A servo at the shoulder of a desktop arm moves the forearm through a push-pull member, which is the part wanted here. It joins two pins 90 mm apart, each in a flanged ball bearing of 3 × 8 × 4 mm (flange 9.5 × 0.9 mm), swings through 120° about them and carries 156 N in either direction when the servo stalls. A 7 mm screw head stands in its plane, and the head's middle comes within 16 mm of the part's centre line at the end of travel; the room is dry, and 2,000 are made a year.

Pushing is the harder case, because a slim bar can buckle. A flat bar of 2 mm 5052-H32, 7 mm wide, buckles at about π² × 70,000 × 4.67 / 90² = 400 N, two and a half times the load. It passes the screw head with 9 mm to spare.

The eyes have 6.5 mm radius. Beside the bearing seat they leave 10 mm² in all, so the pull there is 16 MPa. Fillets of 8 mm lead from bar to eye.

The profile is laser-cut. The seats are then reamed to 8.02 mm, since 2 mm of sheet can't hold a press fit and the 0.02 mm leaves room for retaining compound. The bearings' flanges lie on one face and keep them from passing through. A small countersink on that face clears the corner under each flange. With the flange outside, the sheet lies within 0.1 mm of the bearing's middle, so the load hardly tilts it.

The model, in FreeCAD:

```python
"""Link."""

import math

import FreeCAD as App
import Part
from FreeCAD import Vector

UPPER_ARM = 90  # shoulder to elbow, and the link's centres
T = 2
LEAD_IN = 0.3
RING_BOND = 0.02
LINK_BEARING = (3, 8, 4, 9.5, 0.9)  # F693: bears 180 N at rest, and the link has 156 at most, at stall
LINK_SEAT = LINK_BEARING[1] + RING_BOND
LINK_W = 7
LINK_EYE_R = 6.5
FILLET_R = 8
Z = Vector(0, 0, 1)


def lead_in(diameter, mouth, inward):
    """The countersink at the mouth of a reamed seat."""
    return Part.makeCone(diameter / 2 + LEAD_IN, diameter / 2, LEAD_IN, mouth, inward)


def neck(eye, along, side):
    """Start, middle and end of the fillet from an eye to the bar's edge."""
    y = LINK_W / 2 + FILLET_R
    x = math.sqrt((LINK_EYE_R + FILLET_R) ** 2 - y ** 2)
    centre = eye + Vector(along * x, side * y, 0)
    start = eye + (centre - eye) * (LINK_EYE_R / (LINK_EYE_R + FILLET_R))
    end = Vector(centre.x, side * LINK_W / 2, 0)
    inward = (start + end) * 0.5 - centre
    middle = centre + inward * (FILLET_R / inward.Length)
    return start, middle, end


eyes = [Vector(0, 0, 0), Vector(UPPER_ARM, 0, 0)]
a = neck(eyes[0], 1, 1)
b = neck(eyes[1], -1, 1)
c = neck(eyes[1], -1, -1)
d = neck(eyes[0], 1, -1)
bar = Part.Wire([
    Part.Arc(a[0], a[1], a[2]).toShape(),
    Part.LineSegment(a[2], b[2]).toShape(),
    Part.Arc(b[2], b[1], b[0]).toShape(),
    Part.Arc(b[0], Vector(UPPER_ARM + LINK_EYE_R, 0, 0), c[0]).toShape(),
    Part.Arc(c[0], c[1], c[2]).toShape(),
    Part.LineSegment(c[2], d[2]).toShape(),
    Part.Arc(d[2], d[1], d[0]).toShape(),
    Part.Arc(d[0], Vector(-LINK_EYE_R, 0, 0), a[0]).toShape(),
])
link = Part.Face(bar).extrude(Z * T)
for eye in eyes:
    link = link.cut(Part.makeCylinder(LINK_SEAT / 2, T, eye))
    link = link.cut(lead_in(LINK_SEAT, eye, Z))

result = link
Part.show(result)
```
